- Purpose: ends the tilt of a camera that swings between the arms of a fork, by running in a curved groove of the camera's side.
- Datum: the camera's middle plane, outward along the tilt axis. The pin is parallel to that axis, 15 mm from it.
- Camera side: face at 23.0 mm; groove 3.3 mm wide, 2.3 mm deep.
- Fork arm: aluminium, 23.5 to 31.0 mm. The hole in it is free to choose, but a 19 mm bearing seat is centred on the tilt axis.
- Gears sweep past 0.4 mm outside the arm, so nothing may stand proud of 31.0 mm.
- Inside the arm it is wet, up to 0.5 bar; outside it must stay dry.
- Load: the drive slips at 1 N m; a hand may force 3 N m.
- Fitted from the gear side, after the camera.
- 60 a year.

The pin is a stop and a plug at once, so it has three steps, turned in 303 stainless because its tip stands in sewer water.

The tip is 3 mm across, with 0.3 mm of play in the groove. It reaches to 21.0 mm: 2 mm into the camera, and 0.3 mm off the groove's floor. At 3 N m the force is 3 / 0.015 = 200 N. At most 2.2 mm from the root, it bends the tip to 200 x 2.2 / 2.65 = 166 MPa, which cold-drawn 303 stands.

The body is 5.02 mm, pressed into a 5 mm reamed hole; that leaves 3 mm of metal to the bearing seat. A press fit alone may weep, so a groove with a 3.5 mm root holds an O-ring of 1 mm cord, squeezed by a quarter.

A head 6.5 mm across and 1 mm thick sets the depth. It sinks into a recess and ends level with the arm, under the gears.

CAD program (FreeCAD, mm):

```python
"""Tilt stop pin. Pressed into the fork up to its head; an O-ring seals its hole."""

import FreeCAD as App
import Part
from FreeCAD import Vector

PRESS = 0.04
FORK_GAP = 23.5
FORK_Y = 31
STOP_PIN = 3
STOP_DEPTH = 2.3
STOP_SEAT, STOP_HEAD, STOP_RING_Y = 5, (6.5, 1), 26  # the stop pin's pressed body, its head and its O-ring
CAMERA_W = 46


def turned(diameter, start, end, edge=0):
    """A cylinder about z from start to end; edge chamfers its lower rim."""
    body = Part.makeCylinder(diameter / 2, end - start, Vector(0, 0, start))
    if edge:
        rim = [e for e in body.Edges if abs(e.CenterOfMass.z - start) < 1e-4]
        body = body.makeChamfer(edge, rim)
    return body


def groove(root, over, start, wide):
    """A turned groove from the diameter over to the diameter root."""
    return turned(over, start, start + wide).cut(turned(root, start, start + wide))


tip, seat, (head, high) = CAMERA_W / 2 - STOP_DEPTH + 0.3, STOP_SEAT + PRESS / 2, STOP_HEAD
pin = turned(STOP_PIN, tip, FORK_GAP, 0.3).multiFuse([
    turned(seat, FORK_GAP, FORK_Y - high, 0.3),
    turned(head, FORK_Y - high, FORK_Y),
]).removeSplitter()
pin = pin.cut(groove(STOP_SEAT - 1.5, STOP_SEAT + 1, STOP_RING_Y - 0.7, 1.4))

result = pin
Part.show(result)
```
